- Job: top platform of a small teaching robot, where users mount their electronics.
- Datum: centre of the underside.
- It rests on six posts, 5 mm across flats, with M3 threads in their tops. They stand in three pairs, 120 degrees apart, each post 78 mm out along the pair's radius and 15 mm to one side of it.
- Carries 15 N of payload, plus a hand pressing with 100 N in the middle.
- Takes a 100 x 80 mm controller and other boards by M3 screws; their hole patterns vary.
- Three cables come up from below, with plugs of 5 x 14 mm already fitted.
- Handled by learners indoors.
- 1,000 a year, with no money for press tools.

A flat plate does this job, so it is laser cut from 2 mm 5052-H32, deburred and anodised. The outline is a triangle with its tips cut off at 87.5 mm, which leaves 7.8 mm of metal beyond the post holes. Its corners are rounded to 4 mm for the hands that hold it.

Slots 3.4 mm wide, eight radial and eight parallel, let M3 screws meet many hole patterns. Plugs pass through the 20 mm centre hole or three curved slots, 6.5 mm wide.

The slots set the thickness. Across the centre, two radial slots leave only 41 mm of metal. Each pair of posts carries 115 / 3 = 38.3 N at 78 mm, so the stress is 2,990 / (41 x 2² / 6) = 109 MPa. Yield is near 190 MPa. Sheet of 1.5 mm would reach 194 MPa.

The part in build123d (millimetres):

```python
"""Upper deck."""

from build123d import *

CORNERS = (0, 120, 240)  # degrees to the three cut tips, counted round from -y
SHEET = 2
DECK_TIP = 87.5  # centre to a short edge
TIP_W = 43
DECK_CORNER_R = 4
CENTRE_D = 20
M3_CLEAR = 3.4
SLOT_W = M3_CLEAR
RAYS, RAY_FROM, RAY_TO = 8, 17, 58.5
SLOT_L = 31.5
SLOT_PLACES = ((19.5, 43), (47.5, 19.5))  # each mirrored into the four quarters
BOW_AT, BOW_W, BOW_CHORD, BOW_RISE = 70.3, 6.5, 21, 1.6  # curved cable slots
POST_AT, POST_PITCH = 78, 30


def deck_corners(tip):
    """The six corners of a triangle with its tips cut off."""
    return [tuple(Vector(side * TIP_W / 2, -tip).rotate(Axis.Z, turn))[:2] for turn in CORNERS for side in (-1, 1)]


def deck_openings(post_hole):
    """Centre hole and slots, and the screw holes over the posts."""
    with BuildSketch() as corner:
        with BuildLine():
            bow = ThreePointArc((-BOW_CHORD / 2, BOW_RISE - BOW_AT), (0, -BOW_AT), (BOW_CHORD / 2, BOW_RISE - BOW_AT))
        SlotArc(bow, BOW_W)
        with Locations((-POST_PITCH / 2, -POST_AT), (POST_PITCH / 2, -POST_AT)):
            Circle(post_hole / 2)
    with BuildSketch() as openings:
        Circle(CENTRE_D / 2)
        with PolarLocations((RAY_FROM + RAY_TO) / 2, RAYS):
            SlotOverall(RAY_TO - RAY_FROM, SLOT_W)
        for x, y in SLOT_PLACES:
            with GridLocations(2 * x, 2 * y, 2, 2):
                SlotOverall(SLOT_L, SLOT_W, rotation=90)
        with PolarLocations(0, len(CORNERS)):
            add(corner.sketch)
    return openings.sketch


with BuildPart() as deck:
    with BuildSketch() as plate:
        Polygon(*deck_corners(DECK_TIP), align=None)
        fillet(plate.vertices(), DECK_CORNER_R)
    extrude(amount=SHEET)
    extrude(deck_openings(M3_CLEAR), amount=SHEET, dir=(0, 0, 1), mode=Mode.SUBTRACT)

result = deck.part
```
